A soft lithium pack, 35 mm wide, 72 mm long and 27 mm high, lies on the lower plate of a walking robot. Give it a holder that stops it sliding lengthwise and shields its ends. We make 800 a year.

Datum: the plate's upper face under the pack's centre, +y aft, in mm.

- The plate has 3.4 mm holes at (0, ±25), reached with a nut driver from below.
- A 12 mm strap runs over the middle of the pack and down through the plate, close to both of its sides.
- A regulator begins at y = -41.5.
- A hip bracket turns past as near as y = 42. If it overruns, its 2 mm edge, 30.4 to 32.4 above the plate, presses forward with 37 N.

Nothing hard or sharp may touch the pack. It must come out for replacement.

The strap already holds the pack down and sideways, so this part needs only a floor and two end walls. It is laser cut from 2 mm aluminium 5052-H32 and folded twice on the brake.

Inside, it is 75 mm long: the pack, a 1 mm soft pad at each end and 0.5 mm of play each way. Outside, it is 79 mm, which leaves 2 mm to the regulator and 2.5 mm to the hip. It is as wide as the pack, so the strap runs straight down past both into the plate.

The walls are 33 mm high, to catch the bracket's edge, which comes above the pack. There 37 N bends the wall by about 37 x 30 / (35 x 2² / 6) = 48 MPa, far below yield. Their top corners are rounded to 3 mm.

Two 3 mm holes in the floor take flush clinch studs. No head stands up under the pack, and two nuts below release the tray.

The part in build123d (millimetres):

```python
"""Pack tray. A floor and two end walls, as wide as the pack. A rear hip that overruns its range by 4 degrees stops on the rear wall, 3.5 from the pack's end."""

from build123d import *

PACK_SIZE = (35, 72, 27)
PAD_T, PACK_PLAY = 1, 0.5  # the pad lines the tray's floor and walls; play at each end of the pack
TRAY_T, TRAY_BEND, TRAY_H, TRAY_CORNER = 2, 2, 33, 3
STUD_D = 3
STUD_PITCH = 50
TRAY_L = PACK_SIZE[1] + 2 * (PACK_PLAY + PAD_T + TRAY_T)
STUDS = [(0, end * STUD_PITCH / 2) for end in (-1, 1)]


def trough(length, high, thickness, radius):
    """The section of a U, standing on the x axis; radius is that of its outside."""
    with BuildSketch() as section:
        RectangleRounded(length, 2 * high, radius, align=(Align.CENTER, Align.MIN))
        offset(amount=-thickness, mode=Mode.SUBTRACT)
        Rectangle(length, high, align=(Align.CENTER, Align.MIN), mode=Mode.INTERSECT)
    return section.sketch


section = trough(TRAY_L, TRAY_H, TRAY_T, TRAY_BEND + TRAY_T)
with BuildPart() as tray:
    with BuildSketch(Plane.YZ):
        add(section)
    extrude(amount=PACK_SIZE[0] / 2, both=True)
    fillet(tray.edges().filter_by(Axis.Y).group_by(Axis.Z)[-1], TRAY_CORNER)
    with Locations(*STUDS):
        Hole(STUD_D / 2)

result = tray.part
```
